- Main spar of a removable outer wing panel. It plugs into the inner panel at each rigging.
- Datum: the joint between the panels, on the spar's axis; outboard positive, in mm.
- It slides into a sleeve with a 34.8 bore, true for 204 inboard of the joint.
- A vertical M4 screw locks it at −162, passing right through.
- Outboard the wing thins: 43 high inside at 558, and 33 at the panel's end, 1,226 out.
- A 20 mm carbon tube carries the load on to the tip. It starts at 428 and is centred by rings cut to suit the spar.
- Load at 4 g: 350 N upward, acting at 558.
- 120 a year.

350 N at 558 mm bends the spar by 195 N m at the joint. I use 7075-T6 tube, ground to 34.7 mm outside with a 31.9 mm bore. That gives 168 MPa, against a yield near 480.

It reaches 200 mm into the sleeve. The 0.1 mm of play over that length lets the wing tip move by less than 1 mm each way. Both ends have a 2 mm lead-in, so the tube finds its bore in the field.

At 34.7 mm it cannot run to the panel's end, where only 33 mm is left. It stops at 558 mm, 758 mm long in all, and overlaps the carbon tube by 130 mm.

The 4.5 mm lock hole pierces top and bottom, the worst place in bending. But it lies 38 mm from the inner end, where the sleeve has taken over most of the moment, so the stress there is only about 40 MPa.

The part in build123d (millimetres):

```python
"""Outer spar. z runs outboard from its inner end, which lies at -200 from the joint; y is vertical.
SPAR_START, SPAR_END and LOCK_Y are measured from the middle of the aircraft, where the joint is at 572."""

from build123d import *

SLEEVE_D = 38.1
SLEEVE_WALL = 1.7
SPAR_STOCK = 34.925
TUBE_WALL = 1.5
SPAR_D = 34.7
HONED = 204
SPAR_LEAD_IN = (0.35, 2)  # rise and length
SPAR_START = 372
SPAR_END = 1130
LOCK_Y, LOCK_HOLE_D = (300, 410), 4.5


def peg(d, start, end):
    """A cylinder from one point to another."""
    run = Vector(end) - Vector(start)
    return Solid.make_cylinder(d / 2, run.length, Plane(origin=start, z_dir=run))


def turned(outline):
    """A piece turned about z from its half section, as (radius, z)."""
    with BuildPart() as piece:
        with BuildSketch(Plane.XZ):
            with BuildLine():
                Polyline(*outline, close=True)
            make_face()
        revolve(axis=Axis.Z)
    return piece.part


UPWARD = ((0, SLEEVE_D / 2), (0, -SLEEVE_D / 2))
SPAR_HOLES = [(LOCK_Y[1] - SPAR_START, *UPWARD)]
SPAR_BORE = SPAR_STOCK - 2 * TUBE_WALL
d = SPAR_D
bore = SPAR_BORE
length = SPAR_END - SPAR_START
holes = SPAR_HOLES
socket = False

rise, run = SPAR_LEAD_IN
fit, end, plain = (bore / 2, bore / 2 + rise, d / 2) if socket else (d / 2, d / 2 - rise, bore / 2)
with BuildPart() as spar:
    half = [(plain, 0), (end, 0), (fit, run), *[(fit, HONED), (d / 2 - SLEEVE_WALL, HONED)] * socket]
    add(turned(half + [(r, length - z) for r, z in half[::-1]]))
    add([peg(LOCK_HOLE_D, (*start, z), (*stop, z)) for z, start, stop in holes], mode=Mode.SUBTRACT)

result = spar.part
```
